This is the left outer shell of a small rover's gearbox: it closes the gear chamber, holds one motor and bolts the box down. One is needed.

Datum: the output axis in the gearbox's middle plane; "out" is away from that plane. The centre part ends 7.7 mm out, on the motor's axis. It has 2.2 mm pilots, for 2.9 x 22 mm tapping screws with 5.6 mm heads, at 26.3 ahead/8.3 below and 10.8 behind/9.8 above, and tapered pegs, 2.2 x 2 mm, at 24 ahead/10.7 above and 11.7 behind/8.9 below.

A flanged brass eyelet, 4.8 mm in diameter, carries the shaft from 22.7 to 25.1 mm out, with up to 50 N. Behind it turns a hub 11.5 mm across. A 2.95 mm idle shaft, 13.4 mm ahead, ends 20.5 mm out. Gears reach 11 mm from both axes, up to 18.6 mm out.

The motor's can (20.1 mm, flats 15.1 mm, 25 mm long) starts 30 mm ahead. Round its shaft stands a boss 6.1 mm across and 1.6 mm long, and on its end cap one 10 mm across and 2 mm long. The plate, 3 mm thick, lies 11.5 mm below, with its edge 30 mm out and a 3.2 mm hole 10.5 ahead and 25 out. The track starts at 35.5 mm out.

The shell does several jobs at once, so I print it as one piece in PA12 and ream its bearing seats. The chamber's walls are 1.4 mm, the motor sleeve's 1.2 mm, and the main face lies 22 mm out, beyond the gears.

The hub and eyelet reach further, so a round cup of 12.4 mm bore stands out from that face and gives the hub 0.4 mm all round. The eyelet presses into the cup's boss; 50 N on 4.8 x 2.4 mm is 4.3 MPa, low for nylon. The idle shaft has its own boss with a 3 mm seat.

A half sleeve 13 mm long holds the front of the motor. From it a springy arm, 7 mm wide, runs back and hooks behind the end cap with 0.3 mm of play, so the motor needs no screws.

An ear 2.5 mm thick takes the plate's bolt. Its lip reaches down over the plate's edge with 0.2 mm of play and helps the bolt against a knock from the side. It doesn't square the gearbox: the lips of both shells, 14 mm long, would let it turn by 1.6°. The two M3 bolts, 50 mm apart in 3.2 mm holes, keep it within 0.5°. A slot in the roof lets grease in without opening the case.

The part in CadQuery (millimetres):

```python
"""Case left. The origin is the brief's datum; x runs to the rear, y up and z out."""

import math
import cadquery as cq

LEAD_IN = 0.3
M3_CLOSE = 3.2
HEAD_D = 5.6
PLATE_W = 60
PLATE_T = 3
GRID = 5
ROWS = 11
PLATE_Z = 21
PLATE_TOP = PLATE_Z + PLATE_T
BOLT_Y = GRID * (ROWS - 1) / 2  # the outermost row of holes
DRIVE_X, DRIVE_Z = 153, 35.5
END_PLAY = 0.2
SMALL_MODULE = 0.6  # of the gears' teeth
SMALL_TEETH = 10
LARGE_TEETH = 35
CENTRES = SMALL_MODULE * (SMALL_TEETH + LARGE_TEETH) / 2 - 0.1  # set close: under load the play in the bores opens it by 0.25
SHAFT_SEAT = 3
THRUST_D = 6
CROWN_L = 7.7
STEPPED_L = 8
CROWN_Y = 2.7
FIRST_Y = 6.4
SECOND_Y = CROWN_Y + CROWN_L + END_PLAY
FINAL_Y = FIRST_Y + STEPPED_L + END_PLAY
FINAL_FLOOR = 1.8
HUB_L = 5.9
HUB_Y = FINAL_Y + FINAL_FLOOR
EYELET_D = 4.8
EYELET_L = 2.4
EYELET_FLANGE = 0.3
EYELET_Y = HUB_Y + HUB_L + END_PLAY / 2
PRESS = 0.06  # metal in reamed nylon; besides, the eyelet's flange is trapped between the cup and the hub
IDLE_SHAFT_L, IDLE_SEAT_Y = 41, SECOND_Y + STEPPED_L + END_PLAY
MOTOR_D = 20.1
MOTOR_FLATS = 15.1
MOTOR_L = 25
MOTOR_BOSS_D = 6.1
MOTOR_Y, MOTOR_PLAY, MOTOR_END_PLAY = 7.7, 0.1, 0.3
CASE_FRONT, CASE_REAR, CASE_TOP, CASE_FOOT = -30, 14, 13, PLATE_TOP - DRIVE_Z
CASE_HALF = 22
CASE_WALL = 1.4
SLEEVE_L = 13
SLEEVE_WALL = 1.3
TIES = [(-26.3, -8.3), (10.8, 9.8)]
TIE_BOSS_D = 6
TIE_PAD = 1
PEGS, PEG_D, PEG_L, PEG_TAPER, PEG_PLAY, PEG_BOSS_D = [(-24, 10.7), (11.7, -8.9)], 2.2, 2, 5, 0.1, 4.2  # two tapered dowels a side line up the shell's bearings
CUP_BORE, CUP_Y = 12.4, EYELET_Y + EYELET_FLANGE  # room for the hub and its screw
RIB_X, RIB_Y, RIB_W, RIB_H = (-29.2, -17.5), -4.6, 0.8, 0.8
ARM_W, HOOK_L, HOOK_H, SLOT_W = 7, 1.5, 2.4, 9
EAR_X, EAR_T, EAR_FRONT, EAR_REAR, EAR_CORNER, LIP_T, LIP_H = 142.5, 2.5, 10.5, 5.5, 1.4, 1.5, 5.5


def slope(height, degrees):
    return height * math.tan(math.radians(degrees))


def block(x0, x1, y0, y1, z0, z1):
    """A box between two corners."""
    return cq.Workplane("XY", origin=(x0, y0, z0)).box(x1 - x0, y1 - y0, z1 - z0, centered=False)


def cylinders(points, diameter, z0, z1):
    """Upright cylinders, for bosses and holes."""
    return cq.Workplane("XY", origin=(0, 0, z0)).pushPoints(points).circle(diameter / 2).extrude(z1 - z0)


def chamber(inset, foot, z1):
    """The gear chamber, with a round upper rear corner."""
    body = block(CASE_FRONT + inset, CASE_REAR - inset, foot, CASE_TOP - inset, MOTOR_Y, z1)
    return body.edges("|Z and >X and >Y").fillet(3.2 - inset)


def motor_face():
    """The left motor's front face in the gear case."""
    return cq.Workplane("YZ", origin=(CASE_FRONT, 0, MOTOR_Y))


def motor_can(length, more):
    flats = motor_face().rect(MOTOR_D + 4, MOTOR_FLATS + 2 * more).extrude(-length)
    return motor_face().circle(MOTOR_D / 2 + more).extrude(-length).intersect(flats)


def motor_seat():
    """The room for the can, and the hole that centres its boss."""
    hole = motor_face().circle(MOTOR_BOSS_D / 2 + MOTOR_PLAY).extrude(CASE_WALL + 0.5, both=True)
    return motor_can(MOTOR_L, MOTOR_PLAY).union(hole)


inside, can = CASE_HALF - CASE_WALL, MOTOR_Y + MOTOR_FLATS / 2 + MOTOR_PLAY
edge, hook, arm = PLATE_W / 2 + END_PLAY, CASE_FRONT - MOTOR_L - MOTOR_END_PLAY, can + SLEEVE_WALL - 0.1
top, lip = CASE_FOOT + EAR_T, CASE_FOOT - LIP_H

# the ear, with a lip over the plate's edge
ear, tip = EAR_X - DRIVE_X, edge + LIP_T
section = [(CASE_FOOT, inside), (top, inside), (top, tip), (lip, tip), (lip, edge), (CASE_FOOT, edge)]
ear_blank = (
    cq.Workplane("XZ", origin=(0, top + 1, 0))
    .polyline([(ear - EAR_FRONT, inside), (ear + EAR_REAR, inside), (ear + EAR_REAR - 1, tip), (ear - EAR_FRONT + 1, tip)])
    .close()
    .extrude(EAR_T + LIP_H + 1)
    .edges("|Y and >Z")
    .fillet(EAR_CORNER)
    .intersect(cq.Workplane("YZ").polyline(section).close().extrude(-CASE_FRONT, both=True))
)

sleeve = motor_can(SLEEVE_L, MOTOR_PLAY + SLEEVE_WALL - 0.1).intersect(
    block(CASE_FRONT - SLEEVE_L - 1, CASE_FRONT + 1, -MOTOR_D, MOTOR_D, MOTOR_Y, CASE_HALF)
)
shell = (
    chamber(0, CASE_FOOT, CASE_HALF)
    .union(sleeve)
    .cut(chamber(CASE_WALL, CASE_FOOT - 1, inside))
    .cut(motor_seat())
)

root = CASE_FRONT - SLEEVE_L + 1  # of the arm that hooks behind the motor's end cap
section = [(root, can), (root, arm), (hook - HOOK_L + LEAD_IN, arm), (hook - HOOK_L, can - HOOK_H), (hook, can - HOOK_H), (hook, can)]
shell = shell.union(cq.Workplane("XZ").polyline(section).close().extrude(ARM_W / 2, both=True))

# the greasing slot in the shell's roof
shell = shell.cut(block(-CENTRES - 6, 5, CASE_TOP - 3, CASE_TOP + 1, MOTOR_Y, MOTOR_Y + SLOT_W))

shell = (
    shell.union(cylinders(TIES, TIE_BOSS_D, MOTOR_Y, inside))
    .union(cylinders(TIES, HEAD_D, inside, CASE_HALF + TIE_PAD))
    .union(cylinders([(-CENTRES, 0)], THRUST_D, IDLE_SEAT_Y, inside))
    .union(cylinders(PEGS, PEG_BOSS_D, MOTOR_Y, inside))
)
peg_r, peg_depth = (PEG_D + PEG_PLAY) / 2, PEG_L + 0.4
for x, y in PEGS:
    shell = shell.cut(
        cq.Workplane(obj=cq.Solid.makeCone(peg_r, peg_r - slope(peg_depth, PEG_TAPER), peg_depth, cq.Vector(x, y, MOTOR_Y)))
    )

shell = (
    shell.union(cylinders([(0, 0)], CUP_BORE + 2 * CASE_WALL, inside, CUP_Y + CASE_WALL))
    .union(cylinders([(0, 0)], EYELET_D + 2, CUP_Y, CUP_Y + EYELET_L))
    .cut(cylinders([(0, 0)], CUP_BORE, inside, CUP_Y))
)

for x in RIB_X:  # ribs frame the front screw
    shell = shell.union(block(x - RIB_W / 2, x + RIB_W / 2, CASE_FOOT + 1, CASE_TOP - 1, CASE_HALF, CASE_HALF + RIB_H))
shell = shell.union(block(*RIB_X, RIB_Y - RIB_W / 2, RIB_Y + RIB_W / 2, CASE_HALF, CASE_HALF + RIB_H))

ear_hole = cq.Workplane("XZ", origin=(ear, CASE_FOOT, BOLT_Y)).circle(M3_CLOSE / 2).extrude(-(EAR_T + 0.1))
shell = (
    shell.union(ear_blank)
    .cut(ear_hole)
    .cut(cylinders(TIES, M3_CLOSE, MOTOR_Y, CASE_HALF + TIE_PAD))
    .cut(cylinders([(-CENTRES, 0)], SHAFT_SEAT, 0, IDLE_SHAFT_L / 2 + END_PLAY))
    .cut(cylinders([(0, 0)], EYELET_D - PRESS, 0, 2 * CASE_HALF))
)

result = shell
```
